Closing the underside of a small servo that gets splashed, this cover meets the housing 4.4 mm above the base on an outline of 40.4 x 19.7 mm, inside walls 1.1 mm thick, with a ring of 0.5 mm rubber cord in the joint. Four 2 mm screws pass up through it at x = ±17.9, y = ±7.55 mm from the centre, with heads 3.7 mm across and 1.2 mm high that may not stand below the base; a circuit board has its underside at z = 2.5 and needs its 1.6 mm foam pad squeezed by a fifth, a 16 mm motor at x = -9.8 ends at z = 3.5, and a rubber lead seal 8.8 mm wide sits on the joint at the +x end. Assemblers fit 50,000 a year and should not have to look which way round it goes.

I make both ends alike, so there is no wrong way to fit it. That means two cut-outs for the lead seal and two for the motor, one of each unused.

It is a PA6-GF30 injection moulding with a straight pull. The floor's inner face lies at z = 1.2, which leaves 1.3 mm for the 1.6 mm pad and squeezes it by 19%. A lip 0.6 mm high locates the cover inside the housing with 0.05 mm of play.

The cord lies in an upward-facing groove 0.4 mm deep, outside the screws, and is squeezed by a fifth. Each screw head seats at z = 1.25 in a recess open to the corner, just inside the base plane. A second small groove under each head takes an O-ring, because the screw hole would otherwise lead water past the joint.

The part in CadQuery (millimetres):

```python
"""Bottom cover. Both ends are alike, so that it fits either way round."""

import math
import cadquery as cq

LENGTH = 40.8
WIDTH = 20.1
CORNER = 0.7
LOW_SEAM, SEAM = 4.4, 25.4
DRAFT = 0.6
BEVEL_HIGH, BEVEL_IN, BASE_CORNER = 2.3, 0.45, 1.5
CASE_SCREW_X, CASE_SCREW_Y = 17.9, 7.55
CASE_SCREW_D = 2
CASE_CLEAR_D = 2.1
HEAD_SEAT, HEAD_ROOM_R = 1.25, 2.1
FIRST_MODULE, MOTOR_PINION, FIRST_WHEEL = 0.3, 10, 50  # module and tooth counts
OUTPUT_MODULE, THIRD_PINION, OUTPUT_WHEEL = 0.5, 11, 33
OUTPUT_X = 10.2
CENTRE_X = OUTPUT_X - OUTPUT_MODULE * (OUTPUT_WHEEL + THIRD_PINION) / 2
MOTOR_X = CENTRE_X - FIRST_MODULE * (FIRST_WHEEL + MOTOR_PINION) / 2
FLOOR = 23  # of the gear room
CORD, GROOVE_WIDTH, GROOVE_DEEP, SEAL_CORNER = 0.5, 0.6, 0.4, 1.55
WALL = 1.2
BLEND = 0.4
LOW_LIP_THICK = 0.9
LOW_LIP_HIGH = 0.6
LIP_PLAY = 0.05
LOW_WALL = 1.1
LOW_CORNER_R = 2.1
DECK_UNDER = FLOOR - 1.8
MOTOR_ROOM_D, LIP_GAP = 16.3, 6
MOTOR_LENGTH = 17
MOTOR_FACE = DECK_UNDER - 0.7
BOARD_TOP = MOTOR_FACE - MOTOR_LENGTH - 0.2
NOTCH_WIDTH = 7
RELIEF_FLANGE = 0.9
CASE_SCREWS = [(sx * CASE_SCREW_X, sy * CASE_SCREW_Y) for sx in (-1, 1) for sy in (-1, 1)]
LOW_INSET = (SEAM - LOW_SEAM) * math.tan(math.radians(DRAFT))  # the case is this much smaller, each side, at the lower seam
END_WALL_X = LENGTH / 2 - LOW_INSET - LOW_WALL


def level(z):
    return cq.Workplane("XY", origin=(0, 0, z))


def lifted(sketch, z):
    return sketch.moved(cq.Location(cq.Vector(0, 0, z)))


def rounded_rect(length, width, radius):
    return cq.Sketch().rect(length, width).vertices().fillet(radius)


def peg(places, diameter, start, end):
    """Round core pins."""
    return level(start).pushPoints(places).circle(diameter / 2).extrude(end - start)


def room_outline(inset, corner_r):
    """The inside of the case: a rectangle less the four screw bosses."""
    x, y = LENGTH / 2 - inset, WIDTH / 2 - inset
    nx, ny = CASE_SCREW_X - corner_r, CASE_SCREW_Y - corner_r
    points = [
        (x, -ny), (x, ny), (nx, ny), (nx, y),
        (-nx, y), (-nx, ny), (-x, ny), (-x, -ny),
        (-nx, -ny), (-nx, -y), (nx, -y), (nx, -ny),
        (x, -ny),
    ]
    inner_corners = cq.selectors.BoxSelector((-nx - 0.1, -ny - 0.1, -1), (nx + 0.1, ny + 0.1, 1))
    return cq.Sketch().polygon(points).vertices(inner_corners).fillet(corner_r)


def room(inset, corner_r, start, end, draft=DRAFT, blend=0):
    """That outline, drawn from one height to another and narrowing by the draft; blend rounds the rim of its far end."""
    lean = abs(end - start) * math.tan(math.radians(draft))
    prism = (
        cq.Workplane("XY")
        .placeSketch(
            lifted(room_outline(inset, corner_r), start),
            lifted(room_outline(inset + lean, corner_r + lean), end),
        )
        .loft(ruled=True)
    )
    if blend:
        prism = prism.faces(">Z" if end > start else "<Z").edges().fillet(blend)
    return prism


def corner_pads(radius, height, reach=4):
    """Round about each long screw, and open toward its corner of the case."""
    return (
        cq.Workplane("XY")
        .rarray(2 * CASE_SCREW_X + reach, 2 * CASE_SCREW_Y + reach, 2, 2)
        .rect(2 * radius + reach, 2 * radius + reach)
        .extrude(height)
        .edges("|Z")
        .fillet(radius)
    )


def seal_line(out=0):
    """The path of a seam ring, outside the four long screws."""
    radius = SEAL_CORNER + out
    return rounded_rect(2 * (CASE_SCREW_X + radius), 2 * (CASE_SCREW_Y + radius), radius)


def seal_groove(z):
    inside = level(z).placeSketch(seal_line(-CORD / 2)).extrude(GROOVE_DEEP)
    return level(z).placeSketch(seal_line(GROOVE_WIDTH - CORD / 2)).extrude(GROOVE_DEEP).cut(inside)


def case_outline(inset=0):
    return rounded_rect(LENGTH - 2 * inset, WIDTH - 2 * inset, CORNER - inset)


def cover_skin():
    """The outside of the bottom cover, as one solid."""
    bevel_inset = LOW_INSET + (LOW_SEAM - BEVEL_HIGH) * math.tan(math.radians(DRAFT))
    base_inset = LOW_INSET + BEVEL_IN
    return (
        cq.Workplane("XY")
        .placeSketch(
            rounded_rect(LENGTH - 2 * base_inset, WIDTH - 2 * base_inset, BASE_CORNER),
            lifted(case_outline(bevel_inset), BEVEL_HIGH),
            lifted(case_outline(LOW_INSET), LOW_SEAM),
        )
        .loft(ruled=True)
        .cut(corner_pads(HEAD_ROOM_R, HEAD_SEAT))
        .cut(peg(CASE_SCREWS, CASE_SCREW_D + 2 * GROOVE_WIDTH, HEAD_SEAT, HEAD_SEAT + GROOVE_DEEP))
    )


lip_inset, lip_corner = LOW_INSET + LOW_WALL + LIP_PLAY, LOW_CORNER_R + LIP_PLAY
lip_top = LOW_SEAM + LOW_LIP_HIGH

cover = (
    cover_skin()
    .union(room(lip_inset, lip_corner, LOW_SEAM, lip_top, 2, blend=BLEND / 2))
    .cut(room(lip_inset + LOW_LIP_THICK, lip_corner + LOW_LIP_THICK, lip_top, WALL, blend=BLEND))
)

end_notches = (
    level(LOW_SEAM)
    .pushPoints([(END_WALL_X, 0), (-END_WALL_X, 0)])
    .box(3, NOTCH_WIDTH + 2 * RELIEF_FLANGE + 0.2, LOW_LIP_HIGH, centered=(True, True, False))
)
cover = cover.cut(end_notches)

# wall and lip give way to the motor's end
motor_places = [(MOTOR_X, 0), (-MOTOR_X, 0)]
lip_gaps = (
    level(LOW_SEAM)
    .pushPoints(motor_places)
    .box(LIP_GAP, WIDTH, LOW_LIP_HIGH, centered=(True, True, False))
)
motor_room_low_r = MOTOR_ROOM_D / 2 - (lip_top - BOARD_TOP) * math.tan(math.radians(DRAFT))
motor_rooms = (
    level(BOARD_TOP)
    .pushPoints(motor_places)
    .circle(motor_room_low_r)
    .extrude(lip_top - BOARD_TOP, taper=-DRAFT)
)
cover = cover.cut(lip_gaps).cut(motor_rooms)

cover = cover.cut(seal_groove(LOW_SEAM - GROOVE_DEEP))
cover = cover.cut(peg(CASE_SCREWS, CASE_CLEAR_D, HEAD_SEAT, LOW_SEAM))

result = cover
```
